Two nested disc springs, 28 mm across, clamp the silicon of a rotating diode, and this part holds them down at a force that must be set to 5.7 kN in assembly although the stack's height varies. From the base's upper face, a fixed ring offers an M32 x 1 female thread between 2.5 and 6.5 mm with 1.5 mm of clear depth below, the springs' upper outer edge lies at 21 mm once pressed by 0.49 mm, and a ceramic ring begins at 24 mm; a can of 34.4 mm bore surrounds everything, a 27.8 mm boss and a 28.3 mm sleeve stand inside, and a 12.4 mm ceramic neck round a live stem at 1200 V rises through the middle. Each of the 20,000 made a year also feels 2500 g along its axis, either way, in dry nitrogen.

Screwing down sets the force by angle: on a 1 mm pitch, 176° from first touch presses the springs 0.49 mm, whatever the stack measures. The fine thread also locks itself by friction.

I turn it from mild steel tube, 32 mm outside and 21 mm long. The 28.5 mm bore guides the springs and clears the sleeve. A 2 mm lip with a 26 mm bore overlaps the springs' outer edge by 1 mm all round and stays 6.8 mm from the ceramic neck.

At the thread's root the wall has 106 mm². The preload and the tube's own 0.7 kN at speed give 60 MPa there, before bending from the lip.

Two 3 mm holes across the middle take a pin spanner and let the gas inside exchange. The lower end is chamfered 0.6 mm inside and out, to start the thread and pass over the stack.

The part in CadQuery (millimetres):

```python
"""Spring tube, lip up. z = 0 is its lower end, 2 mm above the base's upper face; the Z_ levels count from 12.5 mm below that face."""

import cadquery as cq

HEX_T = 12.5
BOSS_H = 5
PEDESTAL_H = 2
WAFER_T = 0.4
FOIL_T = 0.1
DISC_T = 1.4
HEAD_T = 3
MICA_T = 0.25
THRUST_T = 3
WASHER_T = 1.3
SPRING_T = 1.5
SPRING_FREE = 2.15
SPRINGS = 2
SPRING_PRESSED = 0.49
SPRING_FITTED = SPRING_FREE - SPRING_PRESSED
TUBE_D = 32
TUBE_BORE = 28.5
LIP_BORE, LIP_T, KEY_D = 26, 2, 3  # the lip bears on the springs; holes for a pin spanner, which also vent it
TAKE_UP, TUBE_CHAMFER = 1, 0.6  # spare travel under the spring tube; lead-in for its thread and over the stack
RING_FLOOR = 1
Z_TUBE = HEX_T + RING_FLOOR + TAKE_UP
Z_BOSS = HEX_T + BOSS_H
Z_FOIL = Z_BOSS + PEDESTAL_H
Z_WAFER = Z_FOIL + FOIL_T + DISC_T
Z_DISC = Z_WAFER + WAFER_T
Z_POST = Z_DISC + DISC_T
Z_MICA = Z_POST + HEAD_T
Z_THRUST = Z_MICA + MICA_T
Z_WASHER = Z_THRUST + THRUST_T
Z_SPRING = Z_WASHER + WASHER_T
Z_LIP = Z_SPRING + (SPRINGS - 1) * SPRING_T + SPRING_FITTED
TUBE_L = Z_LIP + LIP_T - Z_TUBE

bore = cq.Workplane("XY").circle(TUBE_BORE / 2).extrude(TUBE_L - LIP_T)
key_holes = (
    cq.Workplane("YZ", origin=(0, 0, TUBE_L / 2))
    .circle(KEY_D / 2)
    .extrude(TUBE_D, both=True)
)

tube = (
    cq.Workplane("XY")
    .circle(TUBE_D / 2)
    .circle(LIP_BORE / 2)
    .extrude(TUBE_L)
    .cut(bore)
    .faces("<Z")
    .edges()
    .chamfer(TUBE_CHAMFER)
    .cut(key_holes)
)

result = tube
```
